A turntable's travel ends when a screw standing out of its rim runs into a fixed stop. Bare steel would mark the stop and knock loudly, so the screw needs something round it to take the blow.

Measure outward from the screw's seat, a flat 9 mm across and 0.3 mm deep in the rim. The screw is an M4 cap screw, 14 mm long, with a 7 mm head, and needs at least 7 mm of thread in the rim. The stop's face covers 2.1 to 6.9 mm out from the seat, parallel to the screw. Travel is set for contact 4.7 mm from the screw's axis. A stalled motor presses with about 200 N. Each turntable has two, so 400 a year, used indoors.

Acetal is tough, quiet against aluminium and quick to turn from rod, so each sleeve is turned, drilled and parted off in one chucking.

Contact is wanted 4.7 mm from the axis, which makes the outside 9.4 mm. That would not enter the 9 mm seat, so the inner half is 8.6 mm and only a bead 3.2 mm long at the outer end has the full size. Ramps of 0.4 mm at both ends of the bead leave a straight band from 3.3 to 5.7 mm out, which lies wholly on the stop's face.

The sleeve is 6.1 mm long, so the 14 mm screw still has 7.9 mm in the rim. Its 7 mm head bears on the end face and holds the sleeve against the seat. The 4.2 mm bore is a close fit on the screw, so little of the stop's position is lost in play.

CAD program (FreeCAD, mm):

```python
"""Dog sleeve."""

import FreeCAD as App
import Part
from FreeCAD import Vector

SLEEVE_D, SLEEVE_L, BEAD_D, BEAD_L, SLEEVE_BORE = 8.6, 6.1, 9.4, 3.2, 4.2
BEAD_RAMP = (BEAD_D - SLEEVE_D) / 2


def half_section(*points):
    """The (radius, z) outline of a turned piece, to be revolved about Z."""
    outline = [Vector(r, 0, z) for r, z in points]
    return Part.Face(Part.makePolygon(outline + outline[:1]))


body, bead, bore = SLEEVE_D / 2, BEAD_D / 2, SLEEVE_BORE / 2
section = half_section((bore, 0), (body, 0), (body, SLEEVE_L - BEAD_L), (bead, SLEEVE_L - BEAD_L + BEAD_RAMP),
                       (bead, SLEEVE_L - BEAD_RAMP), (body, SLEEVE_L), (bore, SLEEVE_L))

result = section.revolve(Vector(0, 0, 0), Vector(0, 0, 1), 360)
Part.show(result)
```
